We need the lid that joins the magnet ring, shaft and propeller of a drone's motor. It turns at up to 6,200 rpm with 3.3 N m and 93 N of lift. z = 0 is the top of the upper bearing.

- Shaft: 10.06 mm where it sits in your part, with a 13 mm head whose underside is at z = 9.
- Wave washer on the bearing's inner ring, 10.2 x 13.5, to be held at 0.8 high.
- Magnet ring: 80 mm outside, 77 inside, top edge at z = 4.
- Still windings and hub reach up to z = 1.
- Propeller hub: sits at z = 9, 24 x 30 mm in the middle, with M3 screws at (±8, ±8).

The windings run hot and the lid is the only thing that can move air through them. Spray falls on it from above. 6,000 a year.

Everything on this part must run true to one axis, so it is turned from 6061 bar, with bore and spigot cut in one chucking.

The bore is 10.03 mm, a 0.03 press on the shaft. Lift pushes the cap up against the shaft's head, so the press fit doesn't carry it. A nose 13.5 mm across comes down to z = 0.8 and holds the wave washer at its height. The underside is at z = 2, which leaves 1 mm over the windings.

A 76.94 mm spigot is bonded into the magnet ring. Torque puts 3.3 / 0.0385 = 86 N on the glue, which is little.

For cooling, twelve channels 10 mm wide and 4.5 deep are milled into the underside and run out through the edge. They throw air out as the cap turns. They cut away about half of the spigot, and enough is left for the bond. The 88 mm rim overhangs the ring, so air leaves beneath it and spray is shed. Four M3 threads take the propeller hub.

The part in build123d (millimetres):

```python
"""Rotor cap. The bell's lid and fan: its spigot is bonded in the magnet ring, and its nose presses the wave washer on the upper bearing.
The top of that bearing, z = 0 in the brief, is at z = 39 here."""

from build123d import *

BEARING_W = 6
BEARING_Z = (16, 33)
RING_D = 80
RING_WALL = 1.5
RING_Z = (20, 43)
CAP_D, CAP_Z, CAP_EDGE, CAP_RIM, CAP_TOP, CAP_SEAT, CAP_NOSE = 88, 41, 46.5, 47, 48, 34, 13.5
FAN_W, FAN_R, FAN_DEPTH, FAN_CHANNELS = 10, 24, 4.5, 12  # channels under the cap draw air up through the stator and throw it out under the rim
WAVE_WASHER = (10.2, 13.5, 0.2, 0.8)  # bore, outside, sheet, working height; 1.2 high when free, it preloads the bearings with 25 N
GLUE_PLAY = 0.06
CAP_BORE = 10.03
NOSE_Z = BEARING_Z[1] + BEARING_W + WAVE_WASHER[3]
YOKE_SCREW = (8, 8)


def four(x, y):
    return [(i * x, j * y) for i in (-1, 1) for j in (-1, 1)]


def turned(profile):
    """A solid of revolution about z from its (radius, z) outline."""
    with BuildPart() as piece:
        with BuildSketch(Plane.XZ):
            Polygon(*profile, align=None)
        revolve(axis=Axis.Z)
    return piece.part


CAP_SPIGOT = RING_D - 2 * RING_WALL - GLUE_PLAY

bore, ledge = CAP_BORE / 2, RING_Z[1]
blank = turned([(bore, NOSE_Z), (CAP_NOSE / 2, NOSE_Z), (CAP_NOSE / 2, CAP_Z), (CAP_SPIGOT / 2 - 0.4, CAP_Z), (CAP_SPIGOT / 2, CAP_Z + 0.4), (CAP_SPIGOT / 2, ledge), (CAP_D / 2, ledge),
                (CAP_D / 2, CAP_EDGE), (CAP_D / 2 - 3, CAP_RIM), (CAP_SEAT / 2 + 1, CAP_RIM), (CAP_SEAT / 2, CAP_TOP), (bore + 0.3, CAP_TOP), (bore, CAP_TOP - 0.3)])
with BuildPart() as cap:
    add(blank)
    with BuildSketch(Plane.XY.offset(CAP_Z)):
        with PolarLocations(CAP_D / 2, FAN_CHANNELS):
            SlotCenterToCenter(CAP_D - 2 * FAN_R, FAN_W)
    extrude(amount=FAN_DEPTH, mode=Mode.SUBTRACT)
    with Locations(*four(*YOKE_SCREW)):
        Hole(1.5)

result = cap.part
```
